A fan on the back of a robot's cabinet needs a hood that lets air pass and keeps fingers out.

All sizes are from the fan's centre on the cabinet's flat back face.
- The fan is 60 mm square and stands 15 mm off the face. Its open ring is 57 mm outside and 24 mm inside.
- Fins of the side covers stand at 137 mm left and right, and reach 23 mm out from the face. The hood fills the space between them and follows their outline: top edge at +37 mm; lower edge at −39 mm outside, sloping to −59 mm at the face.
- Tapping screws, 2.9 mm thick, come from inside the cabinet at ±110 mm, 5 mm above centre. They enter the hood by 6.5 mm.
- The only load is a hand leaning on it. The air carries workshop dust.
- 50 a year.

The hood is an open-backed box of PA12, printed from powder and painted, because 50 a year would not pay for a mould. Its walls are 3 mm. It is 273 mm wide, which leaves 0.5 mm to each fin, and its sloping underside continues their lower edge.

The outer wall has 35 slots of 26 × 4 mm. A finger does not pass a 4 mm slot. Together they open about 3500 mm², against about 2100 mm² in the fan's ring, so the slots are not the narrowest point. Behind them, 5 mm stays free between fan and wall, and 2 mm where ribs stiffen the wall.

Two 9 mm bosses run from the cabinet's face to the outer wall. They take the screws in 2.3 mm pilot holes 12 mm deep, and they also prop the wall's ends when someone leans there. No screw shows from outside.

The slotted middle needs ribs, since the bosses stand too far out to prop it. Between the columns of slots stand four upright webs of only 3 × 3 mm, in a wall 72 mm high inside. A hand that leans there with 100 N would bend the bare webs with 100 × 72 / 8 = 900 N mm, which makes 50 MPa, about all that printed PA12 bears, and the wall would bow by several millimetres toward the fan. So each web has a rib behind it, 3 mm deep, from the top wall to the underside. That cuts the stress to a quarter, 12.5 MPa, and the bending to an eighth, about 1 mm, and leaves 2 mm to the fan. The ribs are 4 mm wide, and the slots' round ends cut into them down to the webs' 3 mm, so that every slot stays fully open.

The model, in CadQuery:

```python
"""Rear cover. The hood over the fan, between the two fins.

The origin lies on the floor under the robot's middle, with z up and y out of the cabinet's back.
The back face is at y = 177, and the fan's centre at x = 0, z = 370.
"""

import cadquery as cq

CAB_W = 314
CAB_L = 354
CAB_R = 20
SKIN = 3
SPLIT_X, SPLIT_Y, PANEL_GAP = CAB_W / 2 - CAB_R, CAB_L / 2 - CAB_R, 0.5  # where the cabinet's edges begin to round off, and the gap to each fin
WING_Y, WING_TOP, WING_LOW, WING_DROP = 200, 407, 331, 37.5
FAN_Z = 370
HOOD_SCREW = (110, 375)


def outline(points, x=0):
    """A closed sketch through points; on the YZ plane they are (y, z)."""
    return cq.Workplane("YZ", origin=(x, 0, 0)).polyline(points).close()


REAR = cq.Plane(origin=(0, CAB_L / 2, 0), xDir=(-1, 0, 0), normal=(0, 1, 0))
PILOT = 2.3  # the hole for a 2.9 tapping screw
PANEL_X = SPLIT_X - PANEL_GAP


def vent(z, columns, rows):
    """Slots too narrow for a finger"""
    return cq.Workplane(REAR).center(0, z).rarray(29, 7, columns, rows).slot2D(26, 4)


back = CAB_L / 2
drop = WING_LOW - (WING_Y - back) * WING_DROP / (WING_Y - SPLIT_Y)
hood = outline([(back, WING_TOP), (WING_Y, WING_TOP), (WING_Y, WING_LOW), (back, drop)]).extrude(PANEL_X, both=True)
hood = hood.cut(
    outline([(back, WING_TOP - SKIN), (WING_Y - SKIN, WING_TOP - SKIN), (WING_Y - SKIN, WING_LOW + 1.4), (back, drop + 4)])
    .extrude(PANEL_X - SKIN, both=True)
)

screws = cq.Workplane(REAR).pushPoints([(s * HOOD_SCREW[0], HOOD_SCREW[1]) for s in (-1, 1)])
hood = hood.union(screws.circle(4.5).extrude(WING_Y - back - 1))
hood = hood.cut(screws.circle(PILOT / 2).extrude(12))

for x in (-43.5, -14.5, 14.5, 43.5):  # ribs behind the webs between the columns of slots; their ends run into the top wall and the underside
    hood = hood.union(
        outline([(WING_Y - 2 * SKIN, WING_TOP - 1), (WING_Y - 1, WING_TOP - 1), (WING_Y - 1, WING_LOW + 1), (WING_Y - 2 * SKIN, WING_LOW - 2)], x)
        .extrude(2, both=True)
    )
hood = hood.cut(vent(FAN_Z, 5, 7).extrude(WING_Y - back))

result = hood
```
